Three of these frames tie a robot's thin plastic column shells to its mast, so 180 are needed a year. Datum: the mast's axis at the frame's lower face; y to the rear, z up.

- Mast: 30 mm square. The frame comes down over its top. A pin on the front face, its top at z 6, sets the height; one M6 screw at z 26 holds the frame to that face.
- Front shell: its rib bears at y -17, with M4 screws at x ±52, z 12, driven from behind.
- Rear shell: inner face at y 59, flat for 45 mm to either side, with M4 screws at x ±18, z 14, driven from outside. Nobody can reach behind them.
- Leads rise on both sides, within 23 to 45 mm out and y -4 to 38. They mustn't chafe.
- Room: 80 mm to either side at the front.
- Load: about 8 N of shell, and a 10 N press on the column.

The frame needs two upright faces, 76 mm apart, and a level web between them. That is a channel, laser-cut from 2 mm 5052 and bent twice.

The front flange lies on the mast's face. A bend can't sit flat there, so a notch 30.5 mm wide and 6 high removes it in front of the mast, and the notch's upper edge rests on the pin. The web's cut-out has 0.25 mm of play at each side, which keeps the frame from turning on its single screw.

The flange is 36 mm high to reach that screw, and 124 wide for the rib's screws. The rear flange narrows to 60 mm, inside the flat of the shell. It gets clinch nuts, since nobody can hold a nut there.

Two windows, 26 x 46 mm, pass the leads and leave 2 mm all round for rubber edging.

CAD program (build123d, mm):

```python
"""Former."""

from functools import cache
from build123d import *

REAR = (0, 1, 0)
FRONT = (0, -1, 0)
UP = (0, 0, 1)
SIDES = (1, -1)
CLEAR = {2: 2.4, 2.5: 2.9, 3: 3.4, 4: 4.5, 5: 5.5, 6: 6.6, 8: 8.4}  # ISO 273 clearance holes
CLINCH_HOLE = {4: 5.4, 5: 6.4}
BEND_RADIUS = {2: 2, 3: 4}  # inside, by the sheet's thickness
COLUMN_BACK = 62  # from the mast to the flat back
REAR_WALL = 3.0
MAST = 30
SHEET = 2
FORMER_HALF = 62
FORMER_FRONT = 36
FORMER_REAR = 24
FORMER_BOLT_Z = 26
RIB_Z = 12
RIB_BOLT_X = 52
BACK_BOLT_X = 18
BACK_BOLT_Z = 14
FORMER_WINDOW, FORMER_WINDOW_R, FORMER_WINDOW_AT = (26, 46), 6, (34, 17)
ADD, CUT, KEEP = Mode.ADD, Mode.SUBTRACT, Mode.INTERSECT
ON_BASE = (Align.CENTER, Align.CENTER, Align.MIN)


def block(x, y, z, mode=ADD):
    """A box between two values on each axis."""
    with Locations((min(x), min(y), min(z))):
        Box(abs(x[1] - x[0]), abs(y[1] - y[0]), abs(z[1] - z[0]), align=Align.MIN, mode=mode)


def along(at, way):
    """The place at a point whose z axis points that way."""
    return Location(Plane(at, z_dir=way))


def pegs(d, length, points, way=UP, mode=ADD):
    """Round bosses, from each point along a way."""
    with Locations(*[along(p, way) for p in points]):
        Cylinder(d / 2, length, align=ON_BASE, mode=mode)


def holes(d, depth, points, way=UP):
    pegs(d, depth, points, way, CUT)


def span(half, middle=0):
    return middle - half, middle + half


def outline(plane, points, corner=0):
    with BuildSketch(plane) as s:
        with BuildLine():
            Polyline(*points, close=True)
        make_face()
        if corner:
            fillet(s.vertices(), corner)
    return s.sketch


def both_halves(points):
    return [*points, *[(-x, y) for x, y in reversed(points)]]


def bent(plane, points, t):
    """The section of a sheet that is bent along a centre line."""
    with BuildSketch(plane) as s:
        with BuildLine():
            FilletPolyline(*points, radius=BEND_RADIUS[t] + t / 2)
        trace(line_width=t)
    return s.sketch


@cache
def make_former():
    """A channel round the mast: the front flange rests on a pin and carries a rib, the rear one the rear shell."""
    front, rear = -MAST / 2 - SHEET / 2, COLUMN_BACK - REAR_WALL - SHEET / 2
    with BuildPart() as p:
        extrude(bent(Plane.YZ, [(front, FORMER_FRONT), (front, SHEET / 2), (rear, SHEET / 2), (rear, FORMER_REAR)], SHEET), FORMER_HALF, both=True)
        plan = both_halves([(FORMER_HALF, -MAST), (FORMER_HALF, rear - 20), (FORMER_HALF - 10, rear - 10), (BACK_BOLT_X + 12, rear - 10), (BACK_BOLT_X + 12, rear + 5)])
        extrude(outline(Plane.XY, plan), FORMER_FRONT, dir=UP, mode=KEEP)
        fillet(p.edges().filter_by(Axis.Y).filter_by_position(Axis.Z, FORMER_REAR, FORMER_FRONT), 4)
        block(span(MAST / 2 + 0.25), (-MAST / 2, MAST / 2 + 0.5), (0, 3 * SHEET), CUT)
        block(span(MAST / 2 + 0.25), (-MAST, 0), (0, 3 * SHEET), CUT)
        with BuildSketch():
            with Locations(*[(s * FORMER_WINDOW_AT[0], FORMER_WINDOW_AT[1]) for s in SIDES]):
                RectangleRounded(*FORMER_WINDOW, FORMER_WINDOW_R)
        extrude(amount=SHEET, mode=CUT)
        holes(CLEAR[6], SHEET, [(0, -MAST / 2, FORMER_BOLT_Z)], FRONT)
        holes(CLEAR[4] + 0.5, SHEET, [(s * RIB_BOLT_X, -MAST / 2, RIB_Z) for s in SIDES], FRONT)
        holes(CLINCH_HOLE[4], SHEET, [(s * BACK_BOLT_X, rear - SHEET / 2, BACK_BOLT_Z) for s in SIDES], REAR)
    return p.part


result = make_former()
```
